Design the cooled floor of a reactor's vacuum chamber. We need 60 a year. Hydrogen, ammonia and 9 kW above, air below; 12 l/min of water at 3 bar. Positions from the axis, mm.

Top: wall Ø630/654; 16 post feet Ø11.7×7 at R87/146/209/260, ±45°/±135°; 1 mm sleeves inside R283 and R306, 6 deep, the outer with a 7 mm key 3 deeper at 0°.

Through: rotating hub Ø52; KF40 tubes Ø44.5 at x218/-252, y±50; KF25 tubes Ø28 (bore 24), exhausts at R295, ±45°/±135°, gauge at R214, -65°; purge tube Ø6.35 at R260, -115°; M8×1 probes at R220, 65° and R260, 115°.

Underside: water tubes Ø12.7, in at (0,-80) and out at (0,328); ISO-F63 rotary seal; M10 frame screws at R348, every 60° from 0°, and an earth screw at 30°; M8 guard screws at x193/243/-227/-277, y±140; M5 clip screws at (21.5,150), (±58.5,195), (282,70); panel foot 180×26 from y275, M5 at (±70,292).

The floor has to hold a vacuum and carry off 9 kW between many ports. I take 316L, which welds well and bears ammonia. A disc is turned, then milled.

The water channels, 14 × 6, are cut from the air side under a rebate for a welded cover that carries the water tubes, so no weld parts water from vacuum. The flow splits round each ring: 0.2 l/s over 168 mm² is 1.2 m/s, enough to sweep air out. No ring about the axis fits between the two pairs of power ports, so the fourth, of radius 240, is shifted by 26.

The disc is 30 thick, which leaves 21 above the channels. As a simply supported plate that sees 1.24 × 0.1 × (315/21)² = 28 MPa, and the shaft hole may double it at its edge. Post sockets 8 deep still leave 13 over a channel.

Each exhaust hole narrows to 18 above its tube, because a bore of 24 would cut into both sleeve grooves.

The part in build123d (millimetres):

```python
"""Chamber floor."""

from itertools import accumulate
from math import copysign, cos, radians, sin
from build123d import *

FLOOR_R, FLOOR_T, SHAFT_HOLE, PORT_SUNK = 362, 30, 54, 2
FLOOR_CHANNELS = ((0, 80), (0, 130), (0, 180), (26, 240), (0, 328))  # centre x and radius; the fourth passes between the two zones' ports
CHANNEL_W, CHANNEL_H, COVER_W, COVER_T = 14, 6, 20, 3
GAS_D = 6.35
STUB_SUNK = 4
GAS_HOLE, WELD_PLAY = 4.5, 0.15
MOUNTS, MOUNT_R, MOUNT_TAP, FLOOR_TAP_H = 6, 348, 10, 18
ISO_RECESS = 70
ISO_RECESS_H = 4.5
ISO_PCD = 110
ISO_TAP = 8
KF25, KF40 = (40, 26.2, 28, 24), (55, 41.2, 44.5, 40)  # KF25 and KF40: flange, recess, tube, bore
PROBE_TAP = 8
SIDE_SHIELD_R = 283
LINER_R = 306
SLEEVE_PLAY = 0.3
SLEEVE_SUNK = 6
KEY_SLOT = 8
KEY_H = 3
KEY_PLAY = 1
OUTLET_R = 295
OUTLET_D = 18
HEATER_EYE = 63
TRACK_WIDTHS = (21, 23, 24, 25, 26, 25)
SLOT_W = 6
EDGE_W = 34
ZONES_X = (218, -252)
TERMINAL_Y = 50
SHIELD_T = 1
POST_ANGLES = (45, 135)
SOCKET_D = 12
SOCKET_H = 8
EAR_X = 25
EAR_Y = 140
GUARD_TAP = 8
GUARD_TAP_H = 12
HOSE_X = 28
EARTH_ANGLE = 30
DRIVE_CABLE_D = 6
PROBE_LEAD_D = 4
EARTH_D = 12
CLIP_REACH = 7.5
CLIP_TAP = 5
CLIP_TAP_H = 10
DRIVE_X = 35
DRIVE_CLIP_Y = 150
PROBE_X = 70
PROBE_CLIP_Y = 195
EARTH_CLIP_Y = 70
PANEL_Y = 275
PANEL_W = 180
PANEL_FOOT = 26
PANEL_SCREW_Y = 17
PANEL_SUNK = 1
PANEL_PLAY = 0.5
SEAT_CORNER = 3
*TRACKS_IN, EDGE_IN = accumulate((w + SLOT_W for w in TRACK_WIDTHS), initial=HEATER_EYE)
UP = (Align.CENTER, Align.CENTER, Align.MIN)


def polar(r, angle):
    return r * cos(radians(angle)), r * sin(radians(angle))


def circle(r, n, start=0):
    return [polar(r, start + 360 * k / n) for k in range(n)]


def pairs(r, angles):
    return [polar(r, side * a) for a in angles for side in (1, -1)]


MOUNTS_AT = circle(MOUNT_R, MOUNTS)
EARTH_AT = polar(MOUNT_R, EARTH_ANGLE)
KEY_AT = (LINER_R + SHIELD_T / 2, 0)
POST_RADII = [r - SLOT_W / 2 for r in TRACKS_IN[1::2]] + [EDGE_IN + EDGE_W / 2]  # a post under a slot carries both tracks
POSTS_AT = [p for r in POST_RADII for p in pairs(r, POST_ANGLES)]
POLES, HOSES, EARS = [(0, TERMINAL_Y), (0, -TERMINAL_Y)], circle(HOSE_X, 2), [(x, y) for x in (EAR_X, -EAR_X) for y in (EAR_Y, -EAR_Y)]
TERMINALS_AT, HOSES_AT, EARS_AT = ([(zone + x, y) for zone in ZONES_X for x, y in places] for places in (POLES, HOSES, EARS))
EXHAUSTS_AT, PROBES_AT, GAUGE_AT, PURGE_AT = circle(OUTLET_R, 4, 45), (polar(220, 65), polar(260, 115)), polar(214, -65), polar(260, -115)
CHANNEL_LINKS = [((-1) ** k * a, (-1) ** k * b) for k, ((_, a), (_, b)) in enumerate(zip(FLOOR_CHANNELS, FLOOR_CHANNELS[1:]))]
ISO_AT = circle(ISO_PCD / 2, 4, 45)
SOCKETS_X = PROBE_X, -PROBE_X
PANEL_SCREWS_AT = [(x, PANEL_Y + PANEL_SCREW_Y) for x in SOCKETS_X]
PANEL_SEAT = [(x * (PANEL_W / 2 + PANEL_PLAY), PANEL_Y + PANEL_FOOT / 2 + y * (PANEL_FOOT / 2 + PANEL_PLAY)) for x, y in ((-1, -1), (1, -1), (1, 1), (-1, 1))]
DRIVE_CLIP, EARTH_CLIP = (DRIVE_X, DRIVE_CLIP_Y, DRIVE_CABLE_D), (EARTH_AT[0], EARTH_CLIP_Y, EARTH_D)  # x, y and the lead's diameter
PROBE_CLIPS = [(x, PROBE_CLIP_Y, PROBE_LEAD_D) for x in SOCKETS_X]
CLIPS = [DRIVE_CLIP, *PROBE_CLIPS, EARTH_CLIP]
CLIP_SCREWS_AT = [(x - copysign(d + CLIP_REACH, x), y) for x, y, d in CLIPS]  # all on solid floor between the water channels


def turned(*profile):
    """A solid of revolution from (radius, z) corners."""
    with BuildPart() as part:
        with BuildSketch(Plane.XZ):
            Polygon(*profile, align=None)
        revolve(axis=Axis.Z)
    return part.part


def tube(inner, outer, height, z=0):
    return turned((inner, z), (outer, z), (outer, z + height), (inner, z + height))


def at(places, z):
    return [Pos(*p, z) for p in places]


def floor_channel(width):
    """Rings that are linked at opposite sides in turn, clear of every port and seal face."""
    with BuildSketch() as channel:
        for x, r in reversed(FLOOR_CHANNELS):
            with Locations((x, 0)):
                Circle(r + width / 2)
                Circle(r - width / 2, mode=Mode.SUBTRACT)
        for a, b in CHANNEL_LINKS:
            with Locations((0, (a + b) / 2)):
                Rectangle(width, abs(b - a))
    return channel.sketch


with BuildPart() as floor:
    add(tube(SHAFT_HOLE / 2, FLOOR_R, FLOOR_T))
    Cylinder(ISO_RECESS / 2, ISO_RECESS_H, align=UP, mode=Mode.SUBTRACT)  # ISO-F63 port
    extrude(floor_channel(COVER_W), COVER_T, mode=Mode.SUBTRACT)
    extrude(floor_channel(CHANNEL_W), COVER_T + CHANNEL_H, mode=Mode.SUBTRACT)
    for r in (SIDE_SHIELD_R, LINER_R):
        add(tube(r - SLEEVE_PLAY, r + SHIELD_T + SLEEVE_PLAY, SLEEVE_SUNK, FLOOR_T - SLEEVE_SUNK), mode=Mode.SUBTRACT)
    for places, d, depth in ((ISO_AT, ISO_TAP, FLOOR_TAP_H), ([*MOUNTS_AT, EARTH_AT], MOUNT_TAP, FLOOR_TAP_H), (EARS_AT, GUARD_TAP, GUARD_TAP_H),
                             (CLIP_SCREWS_AT + PANEL_SCREWS_AT, CLIP_TAP, CLIP_TAP_H), (EXHAUSTS_AT, KF25[2] + WELD_PLAY, PORT_SUNK), (EXHAUSTS_AT, OUTLET_D, FLOOR_T),
                             ([GAUGE_AT], KF25[2] + WELD_PLAY, FLOOR_T), (TERMINALS_AT, KF40[2] + WELD_PLAY, FLOOR_T),
                             ([PURGE_AT], GAS_D + WELD_PLAY, STUB_SUNK), ([PURGE_AT], GAS_HOLE, FLOOR_T), (PROBES_AT, PROBE_TAP, FLOOR_T)):
        with Locations(*places):
            Cylinder(d / 2, depth, align=UP, mode=Mode.SUBTRACT)
    with BuildSketch() as seat:  # locates the connector panel
        Polygon(*PANEL_SEAT, align=None)
        fillet(seat.vertices(), SEAT_CORNER)
    extrude(amount=PANEL_SUNK, mode=Mode.SUBTRACT)
    with Locations(*at(POSTS_AT, FLOOR_T)):
        Hole(SOCKET_D / 2, SOCKET_H)
    with Locations((*KEY_AT, FLOOR_T)):
        Hole(KEY_SLOT / 2, SLEEVE_SUNK + KEY_H + KEY_PLAY)

result = floor.part
```
